- Drives the rod of a double-acting gripper cylinder, 13 mm up and back, at 30 cycles a minute.
- Datum: the end cap's landing face, z up, piston down.
- Cylinder: bore 80, widened to 81 below z 5.3, end wall at z 32. Air enters by 2.5 mm passages at z 3.5 and 30.5, which the seal may not cross.
- Cap: the landing face is a dish Ø36, 1.5 deep.
- Rod: Ø19.98, end face at z 5, guided by its own bush; held by an M8 countersunk bolt from below.
- Rod guide: boss Ø30 whose end, at z 20.5, is the upper stop.
- Carries an O-ring 74.5 × 3 and a magnet ring 79 × 71 × 4 for switches outside.
- Force at 0.6 MPa: 3.0 kN up, 2.8 kN down.
- 600 a year.

Because the rod has its own bush, the piston need not touch the bore. At 79.5 mm it runs 0.25 mm clear, and only the seal rubs. That allows light aluminium 6061-T6, turned from bar and hard anodised, with no wear band.

A 32 mm hollow lets the piston rise over the rod guide. Its floor at 7.5 mm meets the guide's end after 20.5 − 7.5 = 13 mm. Below it a socket 2.5 mm deep centres the rod.

The piston lands on a 28 mm boss, so air reaches most of the underside at once. The seal groove is centred at 8.5 mm and sweeps 6.4 to 23.6 mm, between the two passages. Its 74.9 mm floor squeezes the 3 mm cord by 15 %.

The web under the rod's edge is 5 mm thick: 3,016 / (π × 20 × 5) = 10 MPa in shear.

The part in build123d (millimetres):

```python
"""Piston."""

from build123d import *

STROKE = 13                         # of the piston
EDGE, SMALL_EDGE = 0.5, 0.3         # chamfers on edges and mouths
BORE_D = 80
RING_Z = 3.5
ROD_D = 20
GUIDE_D = 30
GUIDE_Z = 31.5
RING_T = 2.5
CAP_Z = RING_Z + RING_T
CAP_T = 6.5
DISH_DEPTH = 1.5
PISTON_Z = CAP_Z + CAP_T - DISH_DEPTH
BOSS_D, BOSS_ROOT_D, BOSS_H = 28, 48, 5     # the piston lands on a boss, so that air gets under it
PISTON_T, PISTON_PLAY = 12.5, 0.5           # the rod carries the piston clear of the bore, which only the seal touches
PISTON_H, HUB_H, HUB_D = BOSS_H + PISTON_T, GUIDE_Z - STROKE - PISTON_Z, GUIDE_D + 2    # the hub is sunk, and stops on the rod guide
PISTON_GROOVE_D, PISTON_GROOVE_Z, PISTON_GROOVE_W = 74.9, 8.5, 4.2
MAGNET_BORE = 71
MAGNET_Z = 14.1
ROD_SEAT, SOCKET_D = 5, ROD_D + 0.06        # the socket in the piston
BOLT_HEAD = 17.92
BOLT_HOLE, BOLT_SUNK = 9, 0.2

r, hub, socket, hole, sink = (BORE_D - PISTON_PLAY) / 2, HUB_D / 2, SOCKET_D / 2, BOLT_HOLE / 2, BOLT_HEAD / 2 + BOLT_SUNK
with BuildPart() as piston:
    with BuildSketch(Plane.XZ):
        Polygon((sink, 0), (BOSS_D / 2, 0), (BOSS_ROOT_D / 2, BOSS_H), (r - EDGE, BOSS_H), (r, BOSS_H + EDGE), (r, PISTON_H - EDGE), (r - EDGE, PISTON_H),
                (hub + EDGE, PISTON_H), (hub, PISTON_H - EDGE), (hub, HUB_H), (socket + SMALL_EDGE, HUB_H), (socket, HUB_H - SMALL_EDGE), (socket, ROD_SEAT),
                (hole, ROD_SEAT), (hole, sink - hole), align=None)
        with Locations((PISTON_GROOVE_D / 2, PISTON_GROOVE_Z), (MAGNET_BORE / 2, MAGNET_Z)):
            Rectangle(r, PISTON_GROOVE_W, align=(Align.MIN, Align.CENTER), mode=Mode.SUBTRACT)
    revolve(axis=Axis.Z)

result = piston.part
```
